Sliding pads keep the frame of a forklift attachment off its carriage while a cylinder shifts it sideways. Four to a truck make 480 a year.

A pad fills the 10 mm gap between the frame's flat steel face and a painted steel bar. It is fixed to the frame, which has two M6 threads, 55 mm either side of the pad's centre. It rubs on the bar. From the pad's centre, the bar reaches 180 mm toward its near end and at least 38 mm up and down, and the frame shifts 100 mm each way. The pad should never leave the bar.

The lower pads carry 25 kN each, at 50 mm/s. They run without grease, on floors where water splashes. Allow for 1.5 mm of wear before they are changed, and nothing hard may touch the bar until then.

Dry sliding at low speed, with water about, suits acetal: it needs no grease and hardly swells. The gap fixes the thickness at 10 mm, so the pad is cut from 10 mm sheet by laser, and no mould has to be paid for.

At full shift 180 - 100 = 80 mm of bar remain beyond the centre. The pad is therefore 160 mm long and ends flush with the bar's end. It is 50 mm high, which leaves at least 13 mm of bar above and below. Less the screw holes, about 7,500 mm² carry 25 kN: 3.3 MPa.

Two countersunk M6 screws hold it from the rubbing side. Their heads lie 2 mm below the surface, so after 1.5 mm of wear they still do not touch the bar. Both seats are drilled in a jig to match the frame's threads. The corners are rounded to 5 mm.

The model, in CadQuery:

```python
"""Slide pad."""

import cadquery as cq

SIDES = (-1, 1)  # right, left
CLEAR = {3: 3.4, 4: 4.5, 5: 5.5, 6: 6.6, 8: 9, 10: 11, 12: 13.5, 16: 17.5, 20: 22, 24: 26}
PAD = (160, 50, 10)
PAD_SCREW = 55
PAD_WEAR = 2


def countersunk(body, size, points, sunk=0):
    """Through holes for screws ISO 10642, whose heads lie flush or sunk."""
    head = 1.12 * size + sunk
    return body.pushPoints(points).cskHole(CLEAR[size], 2 * head, 90)


length, high, t = PAD
part = (
    cq.Workplane("XY")
    .box(length, high, t, centered=(True, True, False))
    .edges("|Z")
    .fillet(5)
)
part = countersunk(
    part.faces("<Z").workplane(origin=(0, 0, 0)),
    6,
    [(k * PAD_SCREW, 0) for k in SIDES],
    PAD_WEAR,
)

result = part
```
